An 11 kg battery, 300 mm wide, 220 mm long and 130 mm high, with its bottom edges rounded to 3 mm, lies in the hull of a mobile robot, and two of these pieces, 190 mm apart, carry it and keep it from sliding forward or back. From the middle of the battery's footprint, the flat tops of two steel cross members, each 36 mm wide, lie 43 mm ahead and 40 mm behind, at one height; straps hold the battery down from above. Reckon with a 3 g shock lengthwise, shared by the two pieces, and with 200 pieces a year.

Each piece has to bear 11 × 9.81 × 3 / 2 = 162 N at one end. A flat rail with both ends turned up does this in one piece and can be welded to the two cross members. I make it from 2.28 mm S235 sheet, laser cut and folded twice.

The room between the upturned ends is 221 mm, half a millimetre more than the battery at each end. The inner bend radius is 2.5 mm, which stays inside the battery's 3 mm edge, so the battery lies flat on the rail.

The ends stand 25 mm high and 40 mm wide. If the whole force acts at the tip, 22.7 mm above the rail, the bend sees 162 × 22.7 / 34.7 = 106 MPa, under half of the steel's yield point.

The model, in FreeCAD:

```python
"""Battery stop. A rail under the battery, turned up before and behind it"""

import FreeCAD as App
import Part
from FreeCAD import Vector

GAUGE_13 = 2.28
HULL_BEND = 2.5
BATTERY = (300, 220, 130)
STOP_W, STOP_H, STOP_T = 40, 25, GAUGE_13


def round_bottomed(half_length, bottom, radius):
    """A block as wide as the stop, with its two lower edges along x rounded."""
    block = Part.makeBox(STOP_W, 2 * half_length, STOP_H, Vector(-STOP_W / 2, -half_length, bottom))
    edges = [e for e in block.Edges if abs(e.CenterOfMass.z - bottom) < 0.01 and abs(abs(e.CenterOfMass.y) - half_length) < 0.01 and abs(e.CenterOfMass.x) < 0.01]
    return block.makeFillet(radius, edges)


STOP_Y = BATTERY[1] / 2 + 0.5 + STOP_T

outside = round_bottomed(STOP_Y, 0, HULL_BEND + STOP_T)
inside = round_bottomed(STOP_Y - STOP_T, STOP_T, HULL_BEND)
stop = outside.cut(inside)

result = stop
Part.show(result)
```
